The force coil of a precision balance hangs in a ring-shaped magnetic gap. We need the outer half of that magnetic circuit, which also holds the magnet. Measure from its top face, z = 0, on the coil's axis, in mm.

The top face seats in a bore 38.1 across in the cell's aluminium block. M2.5 screws come down from above at (11.6, −11.6) and (−11.6, 11.6). The block ends at z −23.5.

The magnet is a samarium-cobalt disc, 20 across and 8 high, 1.1 T at most. It stands on the axis with its underside at z −13. A steel pole plate, 22 across, sits on it, level with z 0.

The coil is 27 across, reaches down to z −5.5, and must never touch. Its former ends at z −6.

A temperature probe, 1.6 across, comes in from the +x side at z −14.6, and its tip should lie under the magnet, at x 2.

Forces are below 1 N. Indoor air, 5 to 40 °C. 3,000 a year.

The pot carries the magnet's flux from its underside round to the outside of the coil, so it has to be soft magnetic steel. I turn it from 11SMnPb30, which cuts easily, and nickel-plate it 8 µm against rust.

It is 38 mm across and 17.5 mm high, with a 27.8 mm bore that leaves 0.4 mm all round the coil. The wall is 5.1 mm thick, which gives the M2.5 threads about 1.3 mm of steel on each side.

A recess 20.08 mm wide and 0.5 mm deep centres the magnet; off-centre, it would make the gap uneven. Under it the floor is 4.5 mm thick. At the magnet's edge all its flux crosses π × 20 × 4.5 = 283 mm², so even 1.1 T over the magnet's 314 mm² gives only 1.2 T there, and the steel doesn't saturate.

The probe's hole is drilled 17 mm deep into the floor, so it reads the steel right beneath the magnet. Nearly 0.8 mm of steel remains between hole and recess.

The model, in FreeCAD:

```python
"""Magnet pot. Here z = 0 is its underside; the brief's z = 0, the top face, is at POT_H."""

import FreeCAD as App
import Part
from FreeCAD import Vector

PITCH = 0.45

POT_D = 38
POT_BORE = 27.8
POT_H = 17.5
POT_FLOOR = 5
RECESS_D = 20.08
RECESS = 0.5
PROBE_D = 1.6
PROBE_X = 2
PROBE_Z = 2.9
POT_SCREWS = [(11.6, -11.6), (-11.6, 11.6)]
SCREW_D = 2.5
SCREW_DEPTH = 6

pot = Part.makeCylinder(POT_D / 2, POT_H)
pot = pot.cut(Part.makeCylinder(POT_BORE / 2, POT_H - POT_FLOOR, Vector(0, 0, POT_FLOOR)))
pot = pot.cut(Part.makeCylinder(RECESS_D / 2, RECESS, Vector(0, 0, POT_FLOOR - RECESS)))

# Blind tapped holes, each with a tap drill two pitches deeper than the thread
for x, y in POT_SCREWS:
    top = Vector(x, y, POT_H)
    down = Vector(0, 0, -1)
    pot = pot.cut(Part.makeCylinder(SCREW_D / 2, SCREW_DEPTH, top, down))
    pot = pot.cut(Part.makeCylinder((SCREW_D - PITCH) / 2, SCREW_DEPTH + 2 * PITCH, top, down))

# Probe hole, from PROBE_X out through the side wall
probe = Part.makeCylinder((PROBE_D + 0.05) / 2, POT_D / 2 - PROBE_X + 1,
                          Vector(PROBE_X, 0, PROBE_Z), Vector(1, 0, 0))
pot = pot.cut(probe)

result = pot
Part.show(result)
```
